A cufflink's closing bar turns on this part, which is held between the two arms of a post. The bar must come to rest every 90 degrees.

Distances count from the middle of the pivot axis.
- Post arms: inner faces at ±2.0 mm, outer faces at ±3.2 mm, each with a 1.54 mm square hole. The part must not turn or come out.
- Bar: a hollow shell with 0.3 mm walls, outer faces at ±1.9 mm, and round 2.1 mm holes that turn on the part.
- Inside the bar, flat springs press from two opposite sides. They stand 1.5 mm apart at rest and can spread by up to 0.35 mm a side. Their force is 12 N a side at rest and 27 N when spread by 0.27 mm.
- The cuff pulls on the bar with up to 50 N.
- No more than 0.5 mm may stand outside each arm, so that it passes a buttonhole.
- Worn against the skin; 20,000 a year.

The springs need flats to rest on and corners to climb over, so the pin is a 1.5 mm square. It fits the post's square holes with 0.04 mm of play and cannot turn.

Its corners are rounded to 0.1 mm. That makes it 2.04 mm across the corners, which turns freely in the 2.1 mm holes; sharp corners would measure 2.12 mm and not enter.

Each end carries 25 N from the shell's wall, 0.85 mm from the middle of the arm. That is 21 N·mm on a section modulus of 0.56 mm³, or 38 N/mm², which is low for stainless 304. This steel also suits skin contact and rivets well.

The pin is cut from drawn square wire, so no side needs machining. After fitting, both ends are riveted into heads 2.4 mm across and 0.3 mm high, with rounded edges for the buttonhole. Each head takes about 0.6 mm of extra wire.

CAD program (FreeCAD, mm):

```python
"""Pivot pin."""

import FreeCAD as App
import Part
from FreeCAD import Vector

POST_T = 1.2
PIN_SIDE = 1.5
PIN_R = 0.1
RIVET_D = 2.4
RIVET_H = 0.3
TOGGLE_W = 3.8
TOGGLE_PLAY = 0.1
POST_ARM = (TOGGLE_W + POST_T) / 2 + TOGGLE_PLAY

grip = 2 * POST_ARM + POST_T
end = grip / 2 + RIVET_H

shank = Part.makeBox(
    PIN_SIDE, PIN_SIDE, grip, Vector(-PIN_SIDE / 2, -PIN_SIDE / 2, -grip / 2)
)
upright = [e for e in shank.Edges if abs(e.CenterOfMass.z) < 1e-4]
shank = shank.makeFillet(PIN_R, upright)

top = Part.makeCylinder(RIVET_D / 2, RIVET_H, Vector(0, 0, grip / 2))
bottom = Part.makeCylinder(RIVET_D / 2, RIVET_H, Vector(0, 0, -end))
pin = shank.multiFuse([top, bottom]).removeSplitter()

rims = [e for e in pin.Edges if abs(e.CenterOfMass.z) > end - 1e-4]
pin = pin.makeFillet(RIVET_H / 2, rims)

result = pin
Part.show(result)
```
